Inside each coarse focus knob of a microscope, this part joins knob to shaft. In one knob it also bears the fine-focus gears. Heights run outward from the knob's inner rim, angles from the shaft's flat.

- Shaft: 8 mm, flat 3.3 mm from the axis, shoulder at height 4.75. Its M8 nut seats at 8.
- Input gear: 2.45 mm stub at radius 11.4, -18.5°, from height 9.2; gear from 11.9. Its wheel sweeps radius 9.5 at heights 15.1 to 17.6.
- Output spindle: 2.97 mm at radius 14.2, +18.5°. Pinion below height 5.45, loaded with 14 N at 1.5; wheel of radius 7.1 from 12.2 to 14.8.
- A plate 1.9 mm thick with 4.5 mm holes rests at height 18, at radius 16.5, at 80, 180 and 280°. M2.5 screws enter there through plate and knob, and reach down to height 11.9.
- Room: 43.9 mm across.
- Knob torque: 1 N m.
- Greased; 5 to 40 °C. 8,000 a year.

Bosses, posts and a flatted bore on one thin disc would be slow to machine, and 8,000 a year pay for a die. Zinc fills such small features well and serves as a bearing for the slow gears. Both knobs use the same casting, though only one carries gears.

The disc is 41 mm across and 2.5 mm thick. A hub thickens it to 3.25 mm at the flat that takes the knob's torque.

The bearings are drilled and reamed after casting, because they set the gears' centre distances. The output bearing is 6.6 mm long, since its pinion is loaded 4 mm below it. Both bosses end 0.1 mm under their gears.

Three posts rise to height 18, grouped away from the wheels. Each takes 1000 / (3 x 16.5) = 20 N. At the 6.4 mm root that is 20 x 11.9 / 25.7 = 9 MPa. Spigots of 4.35 mm on top place the plate with 0.15 mm of play, and are tapped M2.5.

The model, in CadQuery:

```python
"""Gear carrier."""

import cadquery as cq
from math import acos, cos, degrees, radians, sin, sqrt, tan

PLAY = 0.05  # of the hub's bore on the shaft
PITCH = {2: 0.4, 2.5: 0.45, 3: 0.5, 4: 0.7, 5: 0.8}


def polar(r, angle):
    return (r * cos(radians(angle)), r * sin(radians(angle)))


def slope(angle):
    return tan(radians(angle))


FINE_M = 0.4
SECOND_M = 0.3
FINE_PINION = 11
FINE_WHEEL = 46
SUN_TEETH = 60
FINE_PLAY = 0.03
INPUT_R, OUTPUT_R, SECOND_SPAN = (module * (FINE_PINION + teeth) / 2 for module, teeth in ((FINE_M, FINE_WHEEL), (FINE_M, SUN_TEETH), (SECOND_M, FINE_WHEEL)))
PLANET_ANGLE = degrees(acos((INPUT_R**2 + OUTPUT_R**2 - SECOND_SPAN**2) / (2 * INPUT_R * OUTPUT_R))) / 2
WEB = (5.5, 8)
HUB_Z = 4.75
HUB_FLAT = 3.3
WHEEL_2 = (12.2, 14.8)
PLATE_Z = 18
PLATE_T = 1.9
POST_TOP = PLATE_Z + PLATE_T - 0.2
PLATE_SCREWS, POST_SPIGOT, POST_PLAY = [polar(16.5, a) for a in (80, 180, 280)], 4.5, 0.15
INPUT_AT, OUTPUT_AT = polar(INPUT_R, -PLANET_ANGLE), polar(OUTPUT_R, PLANET_ANGLE)
STUB_D = 2.5
JOURNAL_D = 3
CARRIER_D = 41
BEARINGS = [(INPUT_AT, STUB_D, 4.8, WHEEL_2[0] - 0.4), (OUTPUT_AT, JOURNAL_D, 6.5, WHEEL_2[0] - 0.1)]  # place, bore, boss, top
SCREW = 2.5
THREAD = 8.6

# web and hub, drafted away from the web's underside
carrier = (
    cq.Workplane("XZ")
    .polyline([
        (0, HUB_Z),
        (7 - (WEB[0] - HUB_Z) * slope(2), HUB_Z),
        (7, WEB[0]),
        (CARRIER_D / 2, WEB[0]),
        (CARRIER_D / 2 - (WEB[1] - WEB[0]) * slope(1.5), WEB[1]),
        (0, WEB[1]),
    ])
    .close()
    .revolve(360, (0, 0, 0), (0, 1, 0))
)

# bearing bosses
for p, _, d, top in BEARINGS:
    boss = cq.Workplane("XY", origin=(*p, WEB[1])).circle(d / 2).extrude(top - WEB[1], taper=1.5)
    carrier = carrier.union(boss)

# plate posts with their spigots
for p in PLATE_SCREWS:
    post = cq.Workplane("XY", origin=(*p, WEB[1])).circle(6.4 / 2).extrude(PLATE_Z - WEB[1], taper=1.5)
    spigot = cq.Workplane("XY", origin=(*p, PLATE_Z)).circle((POST_SPIGOT - POST_PLAY) / 2).extrude(POST_TOP - PLATE_Z)
    carrier = carrier.union(post).union(spigot)

# hub bore with a flat toward +x
bore_r = (8 + PLAY) / 2
flat = HUB_FLAT + FINE_PLAY
half_flat = sqrt(bore_r**2 - flat**2)
bore = (
    cq.Workplane("XY", origin=(0, 0, HUB_Z))
    .moveTo(flat, half_flat)
    .threePointArc((-bore_r, 0), (flat, -half_flat))
    .close()
    .extrude(WEB[1] - HUB_Z)
)
carrier = carrier.cut(bore)

# reamed bearing holes
for p, d, _, top in BEARINGS:
    reamer = cq.Workplane("XY", origin=(*p, WEB[0] - 1)).circle(d / 2).extrude(top - WEB[0] + 1)
    carrier = carrier.cut(reamer)

# tapped holes in the posts
drill_d = round(SCREW - PITCH[SCREW], 2)
drill_depth = THREAD + 2 * PITCH[SCREW]
tap = (
    cq.Workplane("XZ")
    .polyline([
        (0, 0),
        (SCREW / 2, 0),
        (SCREW / 2, -THREAD),
        (drill_d / 2, -THREAD),
        (drill_d / 2, -drill_depth),
        (0, -drill_depth - 0.3 * drill_d),
    ])
    .close()
    .revolve(360, (0, 0, 0), (0, 1, 0))
)
for p in PLATE_SCREWS:
    carrier = carrier.cut(tap.translate((*p, POST_TOP)))

result = carrier
```
